Fine dust must be wiped off a greased rail ahead of a block moving at up to 1.5 m/s, at up to 60 °C, with less than 0.5 N of drag from each wiper. Taken from its foot and middle, the rail is 12 wide and 8 high with 0.4 mm top chamfers. Screw holes 6 wide, with 0.15 mm chamfers, open into its top every 25 mm. Along each flank runs a ball groove of about 1.2 radius, centred 6.2 out and 5.7 up, with a slot 0.9 wide in its bottom, down to 4 out.

The wiper is bonded to a 0.3 mm steel plate on the block's end cap, whose face is 26.6 wide and spans 3.1 to 12.6 up. Screw heads 3.2 across bear on the plate at 7 out, 10.3 up. A grease nozzle must reach a 2 mm hole in the middle, 10.5 up. We use 200,000 wipers a year.

Grease and 60 °C suit nitrile rubber, compression moulded and bonded directly on the steel plate. The whole seal is 1.2 mm thick, plate included.

The lip follows the rail's top, flanks and ball grooves, 0.08 mm tight. It leans outward at 20 degrees to the rail and thins to 0.25 at its tip, to keep the pressure light. A recess 0.5 deep round it gives it room to bend. Over the rail's screw holes it springs down by no more than 0.08, so their 0.15 chamfers lift it out again. Dust lying deeper in the holes passes under it; where much gathers, they need flush caps. Drag is still to be tested.

A lip reaching down the narrow slots would be fragile, so a tab 0.4 thick screens each one with 0.1 clearance and no contact.

Openings of 3.4 let the screw heads through to the plate, and a notch 3 wide opens the way to the grease hole. Two 1.3 mm dimples are left by the pins that hold the plate in the mould.

CAD program (build123d, mm):

```python
"""End seal. Rubber on its plate; the face that lies on the cap is at x = 0."""

from math import radians, sqrt, tan
from build123d import *

RAIL_W = 12
RAIL_H = 8
RAIL_CHAMFER = 0.4
RELIEF_W, RELIEF_Y = 0.9, 4  # slot in the bottom of the ball groove
BALL_D = 2.381  # 3/32 inch; the lip's shape in the ball grooves is taken from it
BALL_Y, BALL_Z = 6.2, 5.7  # centres of the ball grooves
SCREW_Y, SCREW_Z = 7, 10.3
SCREW_CLEAR_D = 1.8
CAP_W = 26.6
CAP_TOP, CAP_FOOT = 12.6, 3.1
CAP_CHAMFER = 1.2
OIL_D, OIL_Z = 2, 10.5
SEAL_T, SEAL_EDGE_R = 1.2, 0.8
LIP_T, LIP_BITE = 0.25, 0.08  # at the tip; the lip is drawn free, and the rail bends it back
LIP_RAKE, LIP_TAPER = 20, 15  # it leans out of the block at this angle to the rail, and thins to its tip
RECESS_GAP, RECESS_DEPTH, RECESS_R = 0.7, 0.5, 1.2  # room round the lip, into which it bends
TAB_T, TAB_GAP = 0.4, 0.1  # a tab screens each slot without touching it
SEAT_D = 3.4  # room for a screw head
NOTCH_W, NOTCH_Z = 3, 10.8  # over the oil hole
DIMPLE_Y, DIMPLE_Z, DIMPLE_D = 11, 10.5, 1.3  # left by the pins that hold the plate in the mould
PLATE_T, PLATE_INSET, PLATE_GAP, PLATE_R = 0.3, 0.5, 0.6, 0.3
SIDES = (1, -1)
ABOVE = (Align.CENTER, Align.MIN)


def pair(y, z):
    """Two places in an end view, left and right of the rail."""
    return [(side * y, z) for side in SIDES]


def end_outline():
    """The outside of cap and seal, seen along the rail."""
    with BuildSketch() as outline:
        with Locations((0, CAP_FOOT)):
            Rectangle(CAP_W, CAP_TOP - CAP_FOOT, align=ABOVE)
        chamfer(outline.vertices(), CAP_CHAMFER)
    return outline.sketch


def plate_outline():
    """The seal plate before its corners are rounded; the rubber covers its rim."""
    with BuildSketch() as outline:
        offset(end_outline(), -PLATE_INSET)
        Rectangle(RAIL_W + 2 * PLATE_GAP, RAIL_H + PLATE_GAP, align=ABOVE, mode=Mode.SUBTRACT)
    return outline.sketch


def make_seal_plate():
    """The steel backing of the end seal."""
    with BuildPart() as plate:
        with BuildSketch(Plane.YZ) as blank:
            add(plate_outline())
            fillet(blank.vertices(), PLATE_R)
            with Locations(pair(SCREW_Y, SCREW_Z)):
                Circle(SCREW_CLEAR_D / 2, mode=Mode.SUBTRACT)
            with Locations((0, OIL_Z)):
                Circle(OIL_D / 2, mode=Mode.SUBTRACT)
        extrude(amount=PLATE_T)
    return plate.part


def lip_funnel(gap, rake, depth):
    """The rail's outline, gap larger at the seal's outer face, widening toward the cap."""
    root_gap = gap + depth * tan(radians(rake))
    root = Plane.YZ.offset(SEAL_T - depth)
    with BuildPart() as funnel:
        with BuildSketch(root) as outline:
            Rectangle(RAIL_W + 2 * root_gap, RAIL_H + root_gap, align=ABOVE)
            chamfer(outline.vertices().group_by(Axis.Y)[-1], RAIL_CHAMFER + (2 - sqrt(2)) * root_gap)
        extrude(amount=depth, taper=rake)
        with Locations(root), Locations(pair(BALL_Y, BALL_Z)):
            Cone(BALL_D / 2 - root_gap, BALL_D / 2 - gap, depth, align=(Align.CENTER, *ABOVE), mode=Mode.SUBTRACT)
    return funnel.part


def lip_relief():
    """The room inside the seal's lip, less the tabs."""
    funnel = lip_funnel(-LIP_BITE, LIP_RAKE, SEAL_T)
    tab_w = RELIEF_W - 2 * TAB_GAP
    with BuildPart() as relief:
        add(funnel)
        with BuildSketch(Plane.YZ.offset(SEAL_T)), Locations(pair(BALL_Y, BALL_Z)):
            RectangleRounded(2 * (BALL_Y - RELIEF_Y - TAB_GAP), tab_w, tab_w / 3)
        extrude(amount=-TAB_T, mode=Mode.SUBTRACT)
    return relief.part


plate, relief = make_seal_plate(), lip_relief()
lip = lip_funnel(LIP_T - LIP_BITE, LIP_RAKE + LIP_TAPER, RECESS_DEPTH)
with BuildPart() as seal:
    with BuildSketch(Plane.YZ):
        add(end_outline())
    extrude(amount=SEAL_T)
    fillet(seal.edges().group_by(Axis.X)[-1], SEAL_EDGE_R)
    with BuildSketch(Plane.YZ.offset(SEAL_T)):
        RectangleRounded(RAIL_W + 2 * RECESS_GAP, RAIL_H + RECESS_GAP, RECESS_R, align=ABOVE)
    recess = extrude(amount=-RECESS_DEPTH, mode=Mode.PRIVATE)
    add(recess - lip, mode=Mode.SUBTRACT)
    with BuildSketch(Plane.YZ):
        with Locations(pair(SCREW_Y, SCREW_Z)):
            Circle(SEAT_D / 2)
        with Locations(pair(DIMPLE_Y, DIMPLE_Z)):
            Circle(DIMPLE_D / 2)
        with Locations((0, CAP_TOP)):
            SlotCenterPoint((0, 0), (0, NOTCH_Z - CAP_TOP), NOTCH_W)
    extrude(amount=SEAL_T, mode=Mode.SUBTRACT)
    add([plate, relief], mode=Mode.SUBTRACT)

result = seal.part
```
